At each end of a servo motor's stator, this piece keeps the needle-wound coils off the steel and guides the 0.63 mm wire. It lies on the stack's end face (height 0), which has twelve teeth 6 mm wide and slots out to radius 35.5. Slot papers stand 3 mm proud. Each coil fills radii 21.7 to 33.9 and piles up 1.7 mm at its inner end and 4.9 mm at its outer end. Behind one coil stands a wrapped switch, out to radius 37.4. A flat ring of conductors rests on top, clocked by two lugs 4 mm wide at 90 and 270 degrees. On its way into the housing the stator slides, front end first, past a 3 mm dowel that reaches in to radius 38 at 270 degrees. The housing's bore is 79 mm at its narrower end, and a potting mandrel of 38.4 mm fills the middle. The winding may reach 155 °C. We need 20,000 a year.

Heat, wire tension and thin walls point to PPS with 40% glass, injection moulded. The base is 1.5 mm thick and repeats the stack's teeth and slots, so the needle passes freely.

On each tooth a saddle rises to 4 mm, 1 mm above the papers, with 0.9 mm edge radii for the wire. The outer turns then reach 8.9 mm, so the rim stands 9.3 mm high and the conductor ring clears them. At the inner end the turns reach 5.7 mm; a guard 7.5 mm high and 1.1 mm thick keeps them out of the bore.

The rim is 78.4 mm across, 0.3 mm clear of the housing all round. Its wall is 1.5 mm at the foot, which leaves radius 37.7 inside for the switch. Two 4 mm notches take the lugs. They run the full height, with their floor at radius 37.2, so that the front piece also passes the dowel, 0.8 mm clear of its tip and 0.5 mm at each side. Rim and guards have 1° of draft, and all details open along one pull. A flat 0.6 mm deep in the rim sinks the gate, so its scar cannot touch the housing.

The model, in CadQuery:

```python
"""End insulator."""

from math import cos, dist, radians, sin, tan
import cadquery as cq

SLOTS, TOOTH_W, SHOE_BACK, SHOE_CORNER, SLOT_FLOOR, SLOT_MOUTH, SLOT_CORNER = 12, 6, 21.2, 0.25, 35.5, 2.6, 0.5
HALF_SLOT = 180 / SLOTS
INSULATOR_NOTCH = (37.2, 4)
INSULATOR_D, INSULATOR_BORE, INSULATOR_BASE, INSULATOR_WALL, INSULATOR_H = 78.4, 40, 1.5, 1.5, 9.3
GATE_FLAT = 0.6  # a flat on the rim sinks the gate, so that its scar clears the housing's bore
SADDLE_H, SADDLE_R, GUARD_W, GUARD_T, GUARD_H = 4, 0.9, 7.8, 1.1, 7.5
COIL_OUT = 33.9
MAGNET_T = 3
CORE_D = 30.5
BAND_T = 0.3
AIR_GAP = 0.5
ROTOR_D = CORE_D + 2 * (MAGNET_T + BAND_T)
TOOTH_TIP_R = ROTOR_D / 2 + AIR_GAP


def polar(r, angle):
    return r * cos(radians(angle)), r * sin(radians(angle))


def turned_by(point, angle):
    """A corner (x, y, and its radius if it has one), turned about the origin."""
    x, y, *radius = point
    c, s = polar(1, angle)
    return (x * c - y * s, x * s + y * c, *radius)


def outline(corners):
    """A sketch through corners (x, y) or (x, y, radius)."""
    points = [tuple(c[:2]) for c in corners]
    sketch = cq.Sketch().polygon([*points, points[0]])
    for radius in sorted({c[2] for c in corners if len(c) > 2}):
        rounded = [c[:2] for c in corners if c[2:] == (radius,)]
        sketch.vertices().filter(lambda v: any(dist(v.toTuple()[:2], c) < 1e-6 for c in rounded)).fillet(radius).reset()
    return sketch


def mirrored(half):
    return [*half, *((x, -y, *r) for x, y, *r in reversed(half))]


def slot_wall(start):
    """One side of the slot that lies along +x: up the mouth from start, under the shoe, along the tooth to the yoke."""
    c, s = polar(1, HALF_SLOT)
    mouth, side = SLOT_MOUTH / 2, TOOTH_W / 2
    along_tooth = [(SHOE_BACK, side, SLOT_CORNER), ((SLOT_FLOOR - side * s) / c, side, SLOT_CORNER)]
    return [(start, -mouth), ((SHOE_BACK - mouth * s) / c, -mouth, SHOE_CORNER), *(turned_by(corner, -HALF_SLOT) for corner in along_tooth)]


def slot_outline():
    return mirrored(slot_wall(TOOTH_TIP_R - 1))


def rim_notch(floor, width):
    """The notch on +y, wider towards the top."""
    depth, radius, grow = 3, 0.5, INSULATOR_H * tan(radians(1))
    bottom = cq.Sketch().rect(width, depth).vertices().fillet(radius).reset()
    top = cq.Sketch().rect(width + 2 * grow, depth + 2 * grow).vertices().fillet(radius + grow).reset()
    return (
        cq.Workplane("XY", origin=(0, floor + depth / 2, 0))
        .placeSketch(bottom, top.moved(cq.Location(cq.Vector(0, 0, INSULATOR_H))))
        .loft()
    )


def gated_disc(d, bottom, top, angle=0):
    """A disc with the gate's flat on +x, its sides drafted from the bottom."""
    r, flat, inset = d / 2, d / 2 - GATE_FLAT, (top - bottom) * tan(radians(angle))
    disc = cq.Workplane("XZ").polyline([(0, bottom), (r, bottom), (r - inset, top), (0, top)]).close().revolve()
    kept = (
        cq.Workplane("XZ")
        .polyline([(-r - 1, bottom), (flat, bottom), (flat - inset, top), (-r - 1, top)])
        .close()
        .extrude(r + 1, both=True)
    )
    return disc.intersect(kept)


def around(part):
    """A copy of the part at every tooth."""
    return cq.Workplane("XY").polarArray(0, 0, 360, SLOTS).eachpoint(part.val())


def make_end_insulator():
    room = (
        gated_disc(INSULATOR_D - 2 * INSULATOR_WALL, INSULATOR_BASE, INSULATOR_H, -1)
        .faces("<Z")
        .edges()
        .fillet(0.4)
    )
    bore = cq.Workplane("XY").circle(INSULATOR_BORE / 2).extrude(INSULATOR_BASE)
    slots = (
        cq.Workplane("XY")
        .polarArray(0, HALF_SLOT, 360, SLOTS)
        .placeSketch(outline(slot_outline()))
        .extrude(INSULATOR_BASE)
    )
    notch = rim_notch(*INSULATOR_NOTCH)

    # a saddle lifts the wire over the liners' ends, a guard keeps it out of the bore
    saddle = (
        cq.Workplane("YZ", origin=(SHOE_BACK - 0.5, 0, INSULATOR_BASE))
        .rect(TOOTH_W, SADDLE_H - INSULATOR_BASE, centered=(True, False))
        .extrude(COIL_OUT - SHOE_BACK + 0.5)
        .edges("|X and >Z")
        .fillet(SADDLE_R)
    )
    guard = (
        cq.Workplane("XY", origin=(SHOE_BACK - GUARD_T / 2, 0, INSULATOR_BASE))
        .rect(GUARD_T, GUARD_W)
        .extrude(GUARD_H - INSULATOR_BASE, taper=1)
    )

    return (
        gated_disc(INSULATOR_D, 0, INSULATOR_BASE)
        .cut(bore)
        .cut(slots)
        .union(gated_disc(INSULATOR_D, INSULATOR_BASE, INSULATOR_H, 1))
        .cut(room)
        .cut(notch)
        .cut(notch.mirror("XZ"))
        .union(around(saddle))
        .union(around(guard))
    )


result = make_end_insulator()
```
